- Landing leg for a 135 g toy quadcopter, one on each side; 400,000 a year.
- It must take half the energy of a 1 m drop, 0.135 × 9.81 × 1 / 2 = 0.66 J, and sideways scuffs.
- Datum: centre of a level seat under the belly, 52.4 mm above the ground, 14.7 mm from the craft's centre line.
- Seat: 30.4 x 9 mm, long side fore and aft. Blind hole in the middle, 2.7 across and 3.4 deep; 8 mm ahead and behind it, pilot holes for 1.7 x 6 mm screws.
- Stance: at least 80 mm between the two sides' ground lines, each at least 90 mm long.
- Neighbour: a camera case hangs directly under the belly. Its rear face is 8 mm ahead of the datum, its side 0.3 mm outboard of it, with corners of 8 mm radius, all measured 9.9 mm below the seat; from there up its walls and corners draw in 3°, which makes 0.4 mm at the level of the foot's underside. An aerial on that side reaches, with its clamp, 5.3 mm outboard, from 17 mm ahead; its thin end reaches 3 mm outboard, from 4 mm ahead. It lies level, its axis 9.9 mm below the seat.
- The same part fits left and right, turned half round, so both ends must clear the camera.

A leg that gives is better than one that cracks, so this is PP, shaped as an open loop that can flex. It leans out 25°, which puts the runner about 31 mm outboard of the seat and the two runners about 91 mm apart. The loop is 109 mm long and symmetrical fore and aft, so one tool serves both sides.

The rod is 5.4 mm deep measured level across the craft, or 4.9 mm square to the leaning loop, with a rounded back, but hollow on its inner side with walls of 0.7 to 0.8 mm. That gives depth against bending for little mass and lets the part cool evenly. The mould draws across the craft, and one slide forms the top of the foot.

A 2.6 mm peg enters the middle hole and takes sideways load, so the two screws mainly clamp. Thin gussets carry the foot's bending into the loop. Both inner corners of the foot are cut back 8 by 5.8 mm to clear the camera, whichever way round the skid is fitted.

The model, in CadQuery:

```python
"""Skid, drawn as the right one: x forward, y left, z up.

The origin is on the ground at the craft's centre line; the brief's datum lies at (0, -14.7, 52.4).
"""

import math
import cadquery as cq

RIB_DRAFT = 0.6
CHIN_Z = 52.4
PAD_Z = CHIN_Z  # seats of the skids
SKID_Y = 18.4
SKID_LEAN = 25
SKID_T = 5.4
SKID_WALL = 0.8
SKID_EDGE = 2.8
SKID_OUTLINE = [(16, 0, 0), (21, -11, 25), (54.5, -35.5, 21), (54.5, -57.8, 9)]  # half: x, y, corner radius
SKID_WINDOW = [(0, -8, 5), (19, -22.5, 40), (46.5, -39.5, 8), (46.5, -49.5, 3.5)]
FOOT_Y, FOOT_T, FOOT_HALF, FOOT_IN, PEG_D, PEG_H = 14.7, 1.5, 15.2, 4.5, 2.6, 3  # the foot reaches FOOT_IN inboard of its screws, and outboard into the loop
SKID_CLEAR = 1.9
SKID_PITCH = 16
FOOT_CORNER = 8, 5.8  # cut back to clear the camera
GUSSETS = [(4.8, 8.5, 0), (11.5, 13, 3.2)]  # place along the foot, depth, set back from its toe


def tan(degrees):
    return math.tan(math.radians(degrees))


def sin(degrees):
    return math.sin(math.radians(degrees))


def cos(degrees):
    return math.cos(math.radians(degrees))


def along(points, x0, x1):
    """A profile of (y, z) drawn along the craft."""
    return cq.Workplane("YZ", origin=(x0, 0, 0)).polyline(points).close().extrude(x1 - x0)


def rounded(outline, corners):
    """A closed outline through (x, y, corner radius), drawn on a workplane."""
    points = [cq.Vector(x, y) for x, y, _ in corners]
    for k, (p, (_, _, r)) in enumerate(zip(points, corners)):
        a, b = (points[k - 1] - p).normalized(), (points[(k + 1) % len(points)] - p).normalized()
        half = a.getAngle(b) / 2
        start, end = p + a * (r / math.tan(half)), p + b * (r / math.tan(half))
        outline = outline.lineTo(start.x, start.y) if k else outline.moveTo(start.x, start.y)
        if r:
            middle = p + (a + b).normalized() * (r / math.sin(half) - r)
            outline = outline.threePointArc((middle.x, middle.y), (end.x, end.y))
    return outline.close()


SIDES = (1, -1)


def mirrored(half):
    return half + [(-x, y, r) for x, y, r in half[::-1] if x]


def skid_line(corners, inset, out):
    """An outline, listed clockwise, drawn in by inset and set on the right skid's leaning plane, out from its inner face."""
    points, moved = [cq.Vector(x, y) for x, y, _ in corners], []
    for k, (p, (_, _, r)) in enumerate(zip(points, corners)):
        a, b = (p - points[k - 1]).normalized(), (points[(k + 1) % len(points)] - p).normalized()
        inner = (a + b).cross(cq.Vector(0, 0, 1)) * (1 / (1 + a.dot(b)))
        moved.append((p.x + inner.x * inset, p.y + inner.y * inset, r and r + math.copysign(1, a.cross(b).z) * inset))
    plane = cq.Plane(origin=(0, -SKID_Y - out, PAD_Z), xDir=(1, 0, 0), normal=(0, -cos(SKID_LEAN), sin(SKID_LEAN)))
    return rounded(cq.Workplane(plane), moved).val()


def skid_band(wall):
    """The round-backed loop between outline and window (wall 0), or its hollow."""
    back = [(0.1 + SKID_EDGE - (SKID_EDGE - wall) * cos(a), SKID_T - SKID_EDGE + (SKID_EDGE - wall) * sin(a)) for a in range(0, 91, 15)]
    outer = cq.Solid.makeLoft([skid_line(mirrored(SKID_OUTLINE), inset, out) for inset, out in [(wall, -wall), *back]], True)
    window = [(wall, -wall - 0.1), *back, (back[-1][0], SKID_T + 1)]
    inner = cq.Solid.makeLoft([skid_line(mirrored(SKID_WINDOW), -inset, out) for inset, out in window], True)
    return cq.Workplane(obj=outer).cut(cq.Workplane(obj=inner))


skid = skid_band(0).cut(skid_band(SKID_WALL))  # hollow on the inner side

# foot with gussets, and a peg between two screw holes
back, toe, sole = SKID_WALL / 2 - SKID_Y - SKID_T, FOOT_IN - FOOT_Y, PAD_Z - FOOT_T
heel, (short, cut) = back - FOOT_T * tan(SKID_LEAN), FOOT_CORNER
foot = along([(-SKID_Y - 2, PAD_Z), (toe, PAD_Z), (toe, sole + 0.04), (heel, sole - 0.09), (back + 1.2, PAD_Z - 0.6)], -20, 20)
plan = mirrored([(FOOT_HALF - short, toe, 0), (FOOT_HALF, toe - cut, 0), (FOOT_HALF + 0.3, -30, 0)])
skid = skid.union(foot.intersect(rounded(cq.Workplane("XY", origin=(0, 0, PAD_Z)), plan).extrude(-5)))

thin = SKID_WALL / 2
thick = thin + (toe + 35) * tan(RIB_DRAFT)
web = cq.Workplane("XY").polyline([(-thin, toe), (thin, toe), (thick, -35), (-thick, -35)]).close().extrude(PAD_Z)
for x, depth, set_back in GUSSETS:
    gusset = along([(toe - set_back - 0.2, sole + 0.1), (back - depth * tan(SKID_LEAN), PAD_Z - depth), (heel, sole + 0.1)], -2, 2)
    gusset = gusset.intersect(web)
    for side in SIDES:
        skid = skid.union(gusset.translate((side * x, 0, 0)))

tip = PAD_Z + PEG_H
peg = (
    cq.Workplane("XZ", origin=(0, -FOOT_Y, 0))
    .polyline([
        (0, PAD_Z),
        (PEG_D / 2 + (PEG_H - 0.4) * tan(RIB_DRAFT), PAD_Z),
        (PEG_D / 2, tip - 0.4),
        ((PEG_D - 0.7) / 2 + 0.4 * tan(40), tip - 0.4),
        ((PEG_D - 0.7) / 2, tip),
        (0, tip),
    ])
    .close()
    .revolve(360, (0, 0, 0), (0, 1, 0))
)
screws = (
    cq.Workplane("XY", origin=(0, -FOOT_Y, sole - 0.2))
    .pushPoints([(way * SKID_PITCH / 2, 0) for way in SIDES])
    .circle(SKID_CLEAR / 2)
    .extrude(FOOT_T + 1.2)
)
skid = skid.union(peg).cut(screws)

result = skid
```
